- Softens the end stop of a robot's elbow. An M8 socket screw stands on the elbow as a lug, and this part covers its head.
- Datum: the face under the screw's head, on the screw's axis.
- Head: 13 mm across, 8 mm high.
- At each end of travel a flat aluminium face arrives from the side. The stop angles are right if it touches 9.5 mm from the screw's axis.
- Free room: 10.5 mm in height, and 10.5 mm from the axis toward the elbow's centre.
- The drive can push with 2.8 kN. The steel head may take the load once the first blow is softened.
- Must stay on without glue, in greasy air, and be replaceable by hand.
- 400 a year.

The pad takes the first blow and keeps steel from striking aluminium. It can't carry the full push: 2,800 N over about 13 × 6 mm is 36 MPa, so it flattens and the screw's head takes over. That calls for a tough elastomer. TPU resists grease and tearing, and a small single-cavity mould makes such a plain cup.

Outside it is 19 mm across, which puts contact at 9.5 mm. It is 9.5 mm high, 1 mm below the limit.

The cavity is 8 mm deep and 12.8 mm across. It is 0.2 mm tight on the head, which holds it without glue and still lets it be pulled off. The side wall is about 3.1 mm, where the blow lands; the top is 1.5 mm.

The outside narrows by 0.4 mm in diameter toward the top for release. A 2 mm radius rounds the top edge, and a 0.5 mm bevel at the mouth helps it over the head.

The model, in build123d:

```python
"""Stop pad. A buffer cap, pressed over the stop screw's head. It meets the abutment 2 degrees past either limit of the elbow."""

import math
from typing import NamedTuple
from build123d import *

WAYS = {"+x": (1, 0, 0), "-x": (-1, 0, 0), "+y": (0, 1, 0), "-y": (0, -1, 0), "+z": (0, 0, 1), "-z": (0, 0, -1)}
PITCH = {3: 0.5, 4: 0.7, 5: 0.8, 6: 1, 8: 1.25, 10: 1.5, 12: 1.75}
HEAD = {3: 5.5, 4: 7, 5: 8.5, 6: 10, 8: 13, 10: 16, 12: 18}


class Screws(NamedTuple):
    """A set of screws of class 10.9, fitted with thread locker. Each seat lies under a head, with z pointing out; grip is what they pass before their thread."""
    d: int
    length: float
    grip: float
    seats: list
    standard: str = "ISO4762"

    @property
    def mouths(self):
        return [seat * Pos(0, 0, -self.grip) for seat in self.seats]

    @property
    def tapped(self):
        return math.ceil(2 * (self.length - self.grip + 1.5 * PITCH[self.d])) / 2

    def moved(self, place):
        return self._replace(seats=[place * seat for seat in self.seats])


def spots(way, level, at=((0, 0),)):
    """Places that face that way, at that level along its axis; at holds their other two coordinates."""
    k = "xyz".index(way[1])
    return [Location(Plane((*p[:k], level, *p[k:]), (0, 1, 0) if k == 0 else (1, 0, 0), WAYS[way])) for p in at]


def spot(way, level, *at):
    return spots(way, level, [at or (0, 0)])[0]


def ring(pcd, count, start=0, about=(0, 0)):
    turns = [math.radians(start + 360 * k / count) for k in range(count)]
    return [(about[0] + pcd / 2 * math.cos(t), about[1] + pcd / 2 * math.sin(t)) for t in turns]


def polar(r, angle, about=(0, 0)):
    return ring(2 * r, 1, angle, about)[0]


def outline(*corners):
    """A polygon; a third number at a corner is its radius."""
    with BuildSketch() as sketch:
        with BuildLine():
            Polyline(*[c[:2] for c in corners], close=True)
        make_face()
        for corner in corners:
            if len(corner) > 2 and corner[2]:
                fillet(sketch.vertices().sort_by_distance((*corner[:2], 0))[0], corner[2])
    return sketch.sketch


def laid(sketch, axis, level):
    """The sketch, set across the axis: its coordinates are (y, z), (x, z) or (x, y)."""
    return {"x": Plane.YZ.offset(level), "y": Plane.XZ.offset(-level), "z": Plane.XY.offset(level)}[axis] * sketch


def spun(*corners, mode=Mode.ADD):
    """Revolves the profile (radius, z) about z."""
    revolve(laid(outline(*corners), "y", 0), Axis.Z, mode=mode)


STOP_R = 64.5
STOP_ANGLE = 167.5
STOP_D = 19
STOP_TIP = 70.5
ELBOW_HALF = 61
STOP_AT = polar(STOP_R, STOP_ANGLE)
STOP_SCREWS = Screws(8, 16, 0, [spot("+x", ELBOW_HALF, *STOP_AT)])  # its head is the lug

high, r, head = STOP_TIP - ELBOW_HALF, STOP_D / 2, HEAD[STOP_SCREWS.d] / 2 - 0.1
with BuildPart() as pad:
    spun((head + 0.5, 0), (r, 0), (r - 0.2, high, 2), (0, high), (0, STOP_SCREWS.d), (head, STOP_SCREWS.d), (head, 0.5))

result = pad.part
```
